A sprung two-jaw clamp holds a glass receiver under our condenser. Its spring alone won't carry a full receiver, so a finger nut between the two tails has to prop them apart and lock the jaws shut.

Heights are from the lower tail's upper face. An M4 stainless stud stands on that tail, with its top at 18 mm. The upper tail has no hole; with the jaws closed it passes over the stud at 27 mm, tilted by 6 degrees. To open the clamp, the user runs the nut down and squeezes the tails, and the upper one sinks by about 3 mm. Beyond the stud's axis the lower tail runs on for 7 mm and the upper one for 6. Toward the pivot, the clamp's spring keeps 10 mm away from the stud's axis.

Full, the receiver holds 1.07 litres of water and weighs 13 N with its glass. This acts 44 mm from the pivot and the nut 23 mm, so the nut takes 13 x 44 / 23 = 25 N. Solvent may drip on it. It is turned by fingertips only, and we need 3,000 a year.

The nut has to bridge the 9 mm between the stud's top and the upper tail, and still drop out of the way. So it is a thin disc for the fingers with a long neck on top, 15 mm in all and threaded right through. Locked, its neck touches the upper tail while more than 6 mm of thread stays on the stud, ample even for the 13 x 44 / 19.5 = 29 N that act if only the neck's near edge touches. Run down, the stud simply rises through it and the neck's top falls to 15 mm, well below the squeezed tail.

The disc is 17 mm across and 4 mm thick, with chamfered edges. It reaches at least 1.5 mm past the ends of the tails, where a fingertip finds it, and stays clear of the spring. The neck is 8 mm across, with a chamfered end that meets the tilted tail.

All of it is round, so it is turned and tapped from bar. Brass cuts freely and doesn't seize on a stainless stud; nickel plating covers it.

CAD program (build123d, mm):

```python
"""Fork nut."""

from math import radians, tan
from build123d import *

CUT = Mode.SUBTRACT
FORK_NUT = [(4, 0), (8, 0), (8.5, 0.5), (8.5, 3.5), (8, 4), (4, 4), (4, 14.5), (3.5, 15)]


def outline(points):
    """A face through (x, y); (x, y, R) rounds that corner; (x, y, xm, ym) is reached by an arc through (xm, ym)."""
    edges = [Edge.make_three_point_arc(a[:2], b[2:4], b[:2]) if len(b) > 3 else Edge.make_line(a[:2], b[:2]) for a, b in zip(points, points[1:] + points[:1])]
    face = Face(Wire(edges))
    for p in points:
        if len(p) % 2:
            face = face.fillet_2d(p[-1], [face.vertices().sort_by_distance((*p[:2], 0))[0]])
    return face if face.normal_at().Z > 0 else -face


def revolved(profile, mode=Mode.ADD):
    add(Solid.revolve(Plane.XZ * outline(profile), 360, Axis.Z), mode=mode)


def turned(side, mode=Mode.ADD):
    """All that lies between a side profile (r, z) and the axis."""
    revolved([(0, side[0][1]), *side] + [(0, side[-1][1])] * (side[-1][0] > 0), mode)


def post(d, z0, z1, draft=0, mode=Mode.ADD, at=((0, 0),)):
    with Locations(*at):
        turned([(d / 2, z0), (d / 2 - abs(z1 - z0) * tan(radians(draft)), z1)], mode)


def holes(d, z0, z1, at=((0, 0),)):
    post(d, z0, z1, 0, CUT, at)


with BuildPart() as nut:
    turned(FORK_NUT[1:])
    holes(4, 0, FORK_NUT[-1][1])

result = nut.part
```
